In a laboratory clamp, a small pad has to swivel freely on the side wall of a lever. This pin joins the two for good. Measure inward from the wall's outer face.

- The wall is 2 mm thick with a 3.7 mm hole.
- The pad is 2.5 mm thick and starts 0.2 mm behind the wall. Its hole is 2.5 mm. On the far side the hole opens into a recess 3.5 mm across and 0.6 mm deep to the start of its 118° drill point, and nothing may stand out of it.
- The pin is fixed in the pad and turns in the wall, about 6° each way.
- It carries 22 N across its axis.
- The outside is in view and touched by hand, so no sharp edges.
- It must not rust in steam at 121 °C.
- 4,000 are used a year.

If an ordinary rivet were closed on this stack, it would clamp the pad against the wall and stop the swivel. So the pin has a shoulder. It is 3.5 mm across and 2.2 mm long, which is the wall plus the 0.2 mm gap. The tail is set against the pad, the pad stops on the shoulder, and the play survives.

The shoulder turns in the 3.7 mm hole with 0.1 mm a side. The tail is 2.4 mm and spreads to fill the recess, flush with the pad. It is turned plain and 3.4 mm long: the 0.9 mm that stands past the pad is the metal that fills the recess. Shear in the tail is 22 / 4.5 = 5 MPa, so strength doesn't set the size.

Outside, a domed head 6 mm across and 2 mm high covers the hole and has no sharp edge. I turn it from 304 bar, which gives a square, exact shoulder, and 304 is ductile enough to upset cold.

CAD program (build123d, mm):

```python
"""Rivet. As set into the pad's recess, or as turned, with a plain tail, if tail is given a length. z = 0 is the wall's outer face, and inward is -z."""

from math import radians, tan
from build123d import *

EDGE = 0.3
DRILL_POINT = 118
LEVER_T = 2
RIVET_HEAD_D = 6
DOME_H = 2
RIVET_D = 3.5
RIVET_TAIL_D = 2.4
RIVET_SINK_D = 3.5
RIVET_SINK_H = 0.6
PAD_T = 2.5
PAD_PLAY = 0.2
RIVET_SHOULDER = LEVER_T + PAD_PLAY


def outline(*corners):
    """A closed outline through corners (x, y), or (x, y, radius) where they are rounded."""
    points, spans, edges = [Vector(c[:2]) for c in corners], [], []
    for corner, before, here, after in zip(corners, points[-1:] + points, points, points[1:] + points):
        back, on = (before - here).normalized(), (after - here).normalized()
        run = corner[2] / tan(radians(back.get_angle(on) / 2)) if corner[2:] else 0
        spans.append((here + back * run, here + on * run))
        if run:
            edges.append(Edge.make_tangent_arc(spans[-1][0], -back, spans[-1][1]))
    return Face(Wire(edges + [Edge.make_line(a[1], b[0]) for a, b in zip(spans, spans[1:] + spans)]))


def turned(*corners):
    """A body of revolution about z, through corners (radius, z)."""
    half = outline(*corners)
    with BuildPart() as body:
        with BuildSketch(Plane.XZ):
            add(half)
        revolve(axis=Axis.Z)
    return body.part


def point_depth(d, to):
    """How far a drill's cone runs while it narrows from d."""
    return (d - to) / 2 / tan(radians(DRILL_POINT / 2))


def sink_corners(r):
    """The drilled recess that takes a rivet's upset end, from its mouth down to the radius r."""
    return [(RIVET_SINK_D / 2, 0), (RIVET_SINK_D / 2, RIVET_SINK_H), (r, RIVET_SINK_H + point_depth(RIVET_SINK_D, 2 * r))]


def make_dome(d):
    """A round head that stands on z = 0."""
    with BuildPart() as dome:
        with BuildSketch(Plane.XZ):
            with BuildLine():
                Polyline((0, DOME_H), (0, 0), (d / 2, 0), (d / 2, EDGE))
                TangentArc((0, DOME_H), (d / 2, EDGE), tangent=(1, 0))
            make_face()
        revolve(axis=Axis.Z)
    return dome.part


tail = None

r, end = RIVET_TAIL_D / 2, -RIVET_SHOULDER - (tail or PAD_T)
upset = [(r, end)] if tail else [(x, end + z) for x, z in sink_corners(r)]
shank, head = turned((0, end), *upset, (r, -RIVET_SHOULDER), (RIVET_D / 2, -RIVET_SHOULDER), (RIVET_D / 2, 0), (0, 0)), make_dome(RIVET_HEAD_D)
with BuildPart() as rivet:
    add([shank, head])

result = rivet.part
```
